Cover the right drive wheel of an indoor tug, so that no foot or cart touches it. Sizes are from the tug's centreline, its middle (rearward positive) and the ground. The wheel is 200 mm across, centred 160 mm rearward, and fills 265 to 325 mm from the centreline; its axle's end reaches 331 mm. A 12 mm side plate, 210 to 222 mm out, has a top edge at 217 mm and a rear edge at 295 mm, with M6 threads at 280 mm rearward on top and at heights of 80 and 185 mm behind. A bracket with an M8 thread, 284 mm out and 22 mm rearward, has its underside at 50 mm.

Nothing may stand beyond 350 mm. The front skirt begins 88 mm forward, 303 mm out. A separate 3 mm cap, welded on at a height of 160 mm, will close the cover's top from 18 mm forward to the skirt. The cover must come off by itself for a wheel change. 100 a year, knocked daily.

A wheel change should start and end with this cover, so all four fixings are reached from outside: one on top, two behind and one from below.

It is one blank of 3 mm mild steel, laser cut and folded. The side stands 340 mm out, which leaves 6 mm to the axle's end and 12 mm to the tyre. Top and rear flanges lap over the side plate's edges and carry the M6 holes. A tab 44 mm wide folds in under the bracket and holds the front with the M8 screw.

Ahead of the wheel the top slopes down, and the side turns in by 33 degrees to meet the narrower skirt, about 5 mm short of it. The side, flare and rear end 25 mm above the ground, level with the tug's lowest steel. At 47 mm, level with the tab, a shoe's toe would slip under them and meet the tyre 15 mm in. The tab folds in from a notch 50 mm wide in the side's lower edge, on a die short enough to fit between the notch's edges. The notch ends 28 mm ahead of the tyre, and a key reaches the M8 screw through it. The flare is bent first. The corner seams are welded and dressed before painting, and the edges are broken by 0.3 mm for the hands that lift it off.

The model, in CadQuery:

```python
"""Right housing, outer face down: x runs rearward from the tug's middle, y up from the ground, z inward from 340 mm out."""

import math
import cadquery as cq

WIDTH = 680
CLEAR = {3: 3.4, 4: 4.5, 5: 5.5, 6: 6.6, 8: 9, 10: 11, 12: 13.5}
EDGE_BREAK = 0.3  # brushed onto the cut edges of what a hand meets
SHEET = 3
PLATE = 12
FRAME_X = 210
FRAME_LOW = 160
SIDE_X = FRAME_X + PLATE
SEAT_X = FRAME_X + PLATE / 2
OUTRIGGER_HOLE = 62
HOUSING_TAB_Y = 22
HOUSING_SCREW_Y = 280
HOUSING_SCREWS_Z = (80, 185)
HOUSING_LOW, HOUSING_TOP, HOUSING_REAR, HOUSING_KNEE, HOUSING_FRONT, FLARE, FLARE_L = 47, 220, 298, 60, -18, 33, 74
HOUSING_TAB = (44, 68)  # under the bracket: along the side, inward
HOUSING_HEM = 25  # where side, flare and rear end, level with the tug's lowest steel; the tab lies at HOUSING_LOW
Z = cq.Vector(0, 0, 1)


def flange(a, b, t, angle, start, end, height):
    """A flange bent up from the edge a-b of a sheet that lies on z = 0. Its leg runs from start to end along the edge from a, and height up from the bend."""
    a, b = cq.Vector(*a), cq.Vector(*b)
    way = (b - a).normalized()
    hinge = a + Z * (2 * t)
    plane = cq.Plane(origin=a, xDir=way, normal=way.cross(Z))
    bend = (
        cq.Workplane(plane)
        .rect((b - a).Length, t, centered=False)
        .revolve(angle, (0, 2 * t), (-1, 2 * t))
    )
    leg = (
        cq.Workplane(plane)
        .moveTo(start, 0)
        .rect(end - start, t, centered=False)
        .extrude(height)
        .rotate(hinge, hinge - way, angle)
    )
    return bend.union(leg)


def break_edges(piece, size, shortest=26):
    """Breaks a sheet's outline on both faces. Screw holes and reliefs are brushed too, but drawn square"""
    bends = piece.faces("%CYLINDER").edges("%LINE").vals()
    return (
        piece.edges("%LINE")
        .filter(lambda e: e.Length() > shortest and not any(e.isSame(bend) for bend in bends))
        .chamfer(size)
    )


def make_left_housing(edge=EDGE_BREAK):
    """The left wheel's cover, which is mirrored into the right one. Its side lies on z = 0 as it is bent: x runs forward from the tug's middle, y up from the ground, z inward."""
    # the corner seams are welded shut and dressed, but drawn as folded
    t, gap = SHEET, 1
    rear, top, knee, front, low = 2 * t - HOUSING_REAR, HOUSING_TOP - 2 * t, -HOUSING_KNEE, -HOUSING_FRONT, FRAME_LOW - 0.5
    reach = lambda x: WIDTH / 2 - x - 2 * t
    lid, slope, wall = knee - gap - rear, math.dist((front, low), (knee, top)), top - HOUSING_HEM
    tab, tab_l = HOUSING_TAB[0], HOUSING_TAB[1] - 2 * t

    housing = (
        cq.Workplane("XY")
        .polyline([(rear, HOUSING_HEM), (front, HOUSING_HEM), (front, low), (knee, top), (rear, top)])
        .close()
        .extrude(t)
    )
    # the notch that the tab folds from, open below
    notch = (
        cq.Workplane("XY")
        .center(-HOUSING_TAB_Y, HOUSING_LOW / 2 + 2 * t)
        .rect(tab + 2 * t, HOUSING_LOW)
        .extrude(t)
    )
    housing = housing.cut(notch)

    foot, head = cq.Vector(front, low), cq.Vector(knee, top)
    way = (head - foot).normalized()
    slope_a, slope_b = foot + way * (2 * gap), head - way * gap
    tab_a, tab_b = [(s * tab / 2 - HOUSING_TAB_Y, HOUSING_LOW + 2 * t) for s in (-1, 1)]
    housing = (
        housing
        .union(flange((knee - gap, top), (rear, top), t, 90, -gap, lid + t - 0.2, reach(FRAME_X - 2)))
        .union(flange((slope_a.x, slope_a.y), (slope_b.x, slope_b.y), t, 90, 0, slope - gap, reach(SIDE_X + 2)))
        .union(flange((rear, top), (rear, HOUSING_HEM), t, 90, 0.2 - t, wall, reach(FRAME_X - 2)))
        .union(flange((front, HOUSING_HEM), (front, low - gap), t, FLARE, 0, FRAME_LOW - HOUSING_HEM, FLARE_L))
        .union(flange(tab_a, tab_b, t, 90, 0, tab, tab_l))
    )

    seats = [
        (CLEAR[6], (-HOUSING_SCREW_Y, HOUSING_TOP, WIDTH / 2 - SEAT_X), "XZ"),
        (CLEAR[8], (-HOUSING_TAB_Y, HOUSING_LOW, WIDTH / 2 - SIDE_X - OUTRIGGER_HOLE), "XZ"),
    ]
    for d, point, plane in seats + [(CLEAR[6], (-HOUSING_REAR, z, WIDTH / 2 - SEAT_X), "YZ") for z in HOUSING_SCREWS_Z]:
        housing = housing.cut(cq.Workplane(plane, origin=point).circle(d / 2).extrude(t, both=True))
    return break_edges(housing, edge)


result = make_left_housing().mirror("YZ")
```
